- The control surface in the left wing of a 2.5 kg drone, moving 20 degrees up and down.
- x runs left from the centreline, y = 0 is the wing's trailing edge (forward negative), z is up.
- Hinge line on the upper surface, from (x, y) = (40, -48) to (383, -29). The hinge is a 0.2 mm cloth tape on top.
- Wing cut-out: sides at x = 40 and 383; front edge 0.3 mm ahead of the hinge line.
- Continue the wing's surfaces: top z = 0.6 - 0.09 y, bottom z = -0.6 + 0.15 y.
- A 1.5 mm thick horn is glued in from below at x = 198, square to the hinge, from 7 to 17 mm behind it. Its root ends 3.5 mm below the hinge line.
- The pushrod pulls the horn with up to 38 N, 17 mm below the hinge.
- Keep it light: weight this far aft upsets the balance.
- Outdoors, light rain; 200 a year.

Weight at the trailing edge has to be balanced in the nose, so this is a hollow PA12 print with 0.8 mm top and bottom walls. The hollows run in from both ends, which lets the powder out. They stop 5 mm either side of x = 198, leaving a solid block for the horn.

The pushrod's 38 N x 17 mm = 650 N mm. On a section enclosing about 150 mm², that is 650 / (2 x 150 x 0.8) = 2.7 MPa, even if one half took it all.

The front face leans back 22 degrees from the hinge. The gap underneath is then a V, and the elevon can go down its full 20 degrees without touching the wing. Each end has 1.5 mm of clearance. The tail stops at y = -2.5, where it is 1.8 mm thick; at y = 0 it would be 1.2 mm. The horn's slot is 1.7 x 10.2 mm, a glue line larger than the horn.

The model, in CadQuery:

```python
"""Left elevon."""

import math
import cadquery as cq

BOND = 0.1
EDGE, TOP_RAMP, BELLY_RAMP = 0.6, 0.09, 0.15  # trailing edge: half thickness and slopes
HINGE_ROOT, HINGE_TIP = (40, -48), (383, -29)
HINGE_GAP, HINGE_TAPE, ELEVON_END_GAP, ELEVON_TAIL = 0.3, 0.2, 1.5, -2.5
THROW, ELEVON_WALL = 20, 0.8
HORN_X = 198
HORN_T = 1.5


def hinge_y(x):
    return HINGE_ROOT[1] + (HINGE_TIP[1] - HINGE_ROOT[1]) * (x - HINGE_ROOT[0]) / (HINGE_TIP[0] - HINGE_ROOT[0])


def hinge_point(x):
    return cq.Vector(x, hinge_y(x), EDGE - TOP_RAMP * hinge_y(x) + HINGE_TAPE / 2)


HINGE_WAY = (hinge_point(HINGE_TIP[0]) - hinge_point(HINGE_ROOT[0])).normalized()
LINKAGE = cq.Plane(
    origin=hinge_point(HORN_X),
    xDir=HINGE_WAY,
    normal=HINGE_WAY.cross(cq.Vector(-HINGE_WAY.y, HINGE_WAY.x, 0)),
)  # x along the left hinge, y aft, z up


def elevon_section(x, wall=0):
    def top(y):
        return EDGE - TOP_RAMP * y - wall

    def bottom(y):
        return -EDGE + BELLY_RAMP * y + wall

    y = hinge_y(x) + HINGE_GAP
    heel = y + (top(y) - bottom(y)) * math.tan(math.radians(THROW + 1))
    tail = ELEVON_TAIL - 6 * wall
    corners = [
        (y + 1.5 * wall, top(y + 1.5 * wall)),
        (heel + 1.3 * wall, bottom(heel + 1.3 * wall)),
        (tail, bottom(tail)),
        (tail, top(tail)),
    ]
    return cq.Wire.makePolygon([cq.Vector(x, *corner) for corner in corners], close=True)


def elevon_loft(start, end, wall=0):
    return cq.Workplane(obj=cq.Solid.makeLoft([elevon_section(start, wall), elevon_section(end, wall)]))


def make_left_elevon():
    root, tip = HINGE_ROOT[0] + ELEVON_END_GAP, HINGE_TIP[0] - ELEVON_END_GAP
    elevon = elevon_loft(root, tip)
    for start, end in ((root, HORN_X - 5), (HORN_X + 5, tip)):  # hollow from both ends
        elevon = elevon.cut(elevon_loft(start, end, ELEVON_WALL))
    horn_slot = (
        cq.Workplane(LINKAGE)
        .workplane(offset=-15)
        .center(0, 12)
        .rect(HORN_T + 2 * BOND, 10 + 2 * BOND)
        .extrude(15 - 3.4)
    )
    return elevon.cut(horn_slot)


result = make_left_elevon()
```
